The thigh of a toy robot is a two-part cover round a plastic leg lever. This is the half that faces away from the body.

Measure from the hip axis and from the toy's middle plane.
- The other half meets it on a plane that lies 20.4 mm out at 8 below the hip, and leans 4° outward going down.
- The lever's plate faces outward at 18.5 mm. Two counterbores in it, 4.4 across and 1 deep, lie 9 and 20 below the hip. A 2 mm tapping screw comes through each from the body side, and its tip ends 22.7 out.
- Two flanges stand on the plate beside the screws, 4.8 mm apart inside, and reach 27.8 out.
- The forearm may pass 32 mm out.
- The lower end stands inside the knee.
- Above the thigh, the underside of the toy's body rises from 0.5 above the hip at 9.9 mm out to 8.2 above it at 22.6 out. The leg swings about 6° each way below it.
- A child may pull the leg with 70 N.
- The front should look like ribbed machinery. 100,000 a year.

The cover must clear the lever's flanges at 27.8 mm and stay inside the forearm's path at 32. An ABS shell of 1.3 mm, at most 31.8 mm out, does both.

Two posts run from the wall down between the flanges. Each ends in a 4.3 mm stub that stands in the lever's counterbore. A pull on the thigh, up to 35 N at each post, then bears on the stubs, while the screws only clamp. The screws cut their own thread in holes of about 1.6 mm, which run on past the screws' tips.

The shell is drawn off the mould sideways, away from the seam, so its sides lean. The lower end stays open inside the knee. Five square and two pointed ribs cross the front and stand 0.6 mm proud. They run sideways from the seam, along the direction of draw, and need no slide in the mould.

CAD program (CadQuery, mm):

```python
"""Right thigh outer. It is drawn as a left one, outward along +x from the toy's middle plane, and mirrored at the end.
The hip axis lies at y = 0, z = 96; the toy's front looks toward -y."""

from math import copysign, hypot, radians, sqrt, tan
import cadquery as cq

WALL = 1.3
DRAFT = 1.5
SKIN = 0
SHUT_OFF = 3  # the lean of an opening's edges, along which the halves of its mould shut on each other
PILOT, BOSS = 1.6, 4.4
HIP_Z = 96
LEVER_X = 16
LEVER_T = 2.5
THIGH_X = 20.4
SPLAY = 4
THIGH_SCREWS = [(0, 87), (0, 76)]


def both(half):
    """A symmetric outline from its right half."""
    return half + [(-x, z) for x, z in reversed(half) if x]


def prism(points, a, b):
    """A front outline drawn out along y from a to b."""
    return cq.Workplane("XZ", origin=(0, b, 0)).polyline(points).close().extrude(b - a)


def peg(at, d, a, b, draft):
    """A round of diameter d at x = a that runs to x = b, leaning in by draft."""
    length = abs(b - a)
    return cq.Workplane(obj=cq.Solid.makeCone(d / 2, d / 2 - length * tan(radians(draft)), length,
                                              cq.Vector(a, *at), cq.Vector(copysign(1, b - a), 0, 0)))


def beyond(origin, normal):
    """A block that fills the space on the normal's side of a plane along y."""
    return cq.Workplane(cq.Plane(origin=origin, xDir=(0, 1, 0), normal=normal)).rect(300, 300).extrude(300)


def faired(rows, count):
    """Rows at even steps on curves that pass through the given ones without overshoot."""
    steps = [hypot(b[0] - a[0], max(abs(v - u) for u, v in zip(a[1:4], b[1:4]))) for a, b in zip(rows, rows[1:])]
    rates = [[(v - u) / h for u, v in zip(a, b)] for a, b, h in zip(rows, rows[1:], steps)]
    slopes = [rates[0], *([2 * p * q / (p + q) if p * q > 0 else 0 for p, q in zip(a, b)] for a, b in zip(rates, rates[1:])), rates[-1]]
    out = []
    for i in range(count):
        s, k = i * sum(steps) / (count - 1), 0
        while k < len(steps) - 1 and s > steps[k]:
            s, k = s - steps[k], k + 1
        t, h = s / steps[k], steps[k]
        out.append([(1 + 2 * t) * (1 - t) ** 2 * a + t * (1 - t) ** 2 * h * p + t * t * (3 - 2 * t) * b + t * t * (t - 1) * h * q
                    for a, b, p, q in zip(rows[k], rows[k + 1], slopes[k], slopes[k + 1])])
    return out


def swell(seam, rows, depth=SKIN, shut=(True, True), count=13):
    """The outer half of a flowing body; it reaches a little past its seam, seam(z).
    Rows: z, its crown on x, its two edges across, fullness (0.55 an ellipse, 1.3 nearly square).
    shut: whether bottom and top have a wall."""
    ends = [row[0] + way * depth * closed for row, way, closed in zip((rows[0], rows[-1]), (1, -1), shut)]
    fine = faired([(z, crown, -w0, w1, full) for z, crown, w0, w1, full in rows], 160)
    if depth:
        sign, sharp = copysign(1, depth), fine

        def rolled(z, i):
            return sign * min(sign * r[i] - sqrt(depth ** 2 - (r[0] - z) ** 2) for r in sharp if abs(r[0] - z) < abs(depth))

        def stretch(z):
            return ends[0] + (z - rows[0][0]) * (ends[1] - ends[0] - 0.02) / (rows[-1][0] - rows[0][0]) + 0.01

        fine = [(stretch(r[0]), *(rolled(stretch(r[0]), i) for i in (1, 2, 3)), r[4]) for r in sharp[:-4:4] + sharp[-1:]]
    laid, wires, past = faired(fine, count), [], 0.6
    for k, (z, crown, w0, w1, full) in enumerate(laid):
        a, b = laid[max(k - 1, 0)], laid[min(k + 1, count - 1)]
        high, middle, half = max(crown - seam(z), 0.5), (w1 - w0) / 2, max((w1 + w0) / 2, 0.5)
        lean = min(tan(radians(2)) * min(hypot(1, max(abs(b[2] - a[2]), abs(b[3] - a[3])) / (b[0] - a[0])), 4), 0.4 * half / high)
        rim, top = cq.Vector(-past, half + lean * past, 0), cq.Vector(high, 0, 0)
        corner = cq.Vector(high, half - lean * high, 0)
        poles = [rim, rim + (corner - rim) * (0.75 * full), corner + ((rim + top) * 0.5 - corner) * max(1 - full, 0),
                 top + (corner - top) * (0.75 * full), top]
        curves = [[cq.Vector(seam(z) + p.x, middle + way * p.y, z) for p in poles[::way]] for way in (1, -1)]
        wires.append(cq.Wire.assembleEdges([*(cq.Edge.makeBezier(c) for c in curves),
                                            cq.Edge.makeLine(curves[1][-1], curves[0][0])]))
    body = cq.Workplane(obj=cq.Solid.makeLoft(wires))
    for z, way, closed in zip(ends, (1, -1), shut):
        lean = tan(radians(DRAFT if closed else SHUT_OFF))
        body = body.intersect(beyond((seam(z), 0, z + way * 0.1), (-lean, 0, way)))
    return body


THIGH = [(63, 30.9, -10.4, 15.8, 1.15), (68, 31.4, -11.3, 15.9, 1.15), (78, 31.8, -13, 16.3, 1.1), (88, 31.1, -13.6, 16.8, 1.1),
         (95, 29.9, -11.8, 16.4, 1.1), (99.2, 28, -7.8, 14.6, 1.05), (101.5, 24.8, -2.4, 8, 1)]


def thigh_seam(z):
    return THIGH_X + (HIP_Z - 8 - z) * tan(radians(SPLAY))


def on_seam(seam, half):
    """A front outline that is symmetric about the slanted seam."""
    return [(seam(z) + x, z) for x, z in both(half)]


def bar(seam, z, half, high):
    """A rib's outline across the seam, drafted toward both ends."""
    return on_seam(seam, [(0, z - high / 2), (half, z - high / 2 + 0.12), (half, z + high / 2 - 0.12), (0, z + high / 2)])


def thigh_body(depth):
    return swell(thigh_seam, THIGH, depth, (False, True))


# A rounded shell with five square and two pointed ribs across its front.
ribs = [prism(bar(thigh_seam, z, 4.2, 2), -16, 0) for z in (90.4, 93.2, 96, 98.6)]
ribs += [prism(bar(thigh_seam, 100.7, 4.2, 1), -16, -1)]
ribs += [prism(on_seam(thigh_seam, [(0, z - 0.9), (3, z - 0.6), (4.8, z), (3, z + 0.6), (0, z + 0.9)]), -16, 0)
         for z in (78.8, 83.4)]

part = thigh_body(SKIN)
ribbed = thigh_body(-0.6)
for rib in ribs:
    part = part.union(ribbed.intersect(rib))

# The screws clamp the leg lever between the two halves.
face = LEVER_X + LEVER_T - 1
hollow = thigh_body(WALL)
for at in THIGH_SCREWS:
    hollow = hollow.cut(peg(at, BOSS, face, face + 40, -0.5))
part = part.cut(hollow)

part = part.intersect(beyond((thigh_seam(0), 0, 0), (1, 0, tan(radians(SPLAY)))))

for at in THIGH_SCREWS:
    part = part.union(peg(at, BOSS - 0.1, thigh_seam(at[1]) + 0.5, face, 0.5))
for at in THIGH_SCREWS:
    part = part.cut(peg(at, PILOT + 0.06, LEVER_X + 1, LEVER_X + 10, 0.55))

# A slanted cut under the toy's body
part = part.cut(prism([(8, 93.7), (20.3, 101.8), (20.3, 105), (8, 105)], -20, 20))

result = part.mirror("YZ")
```
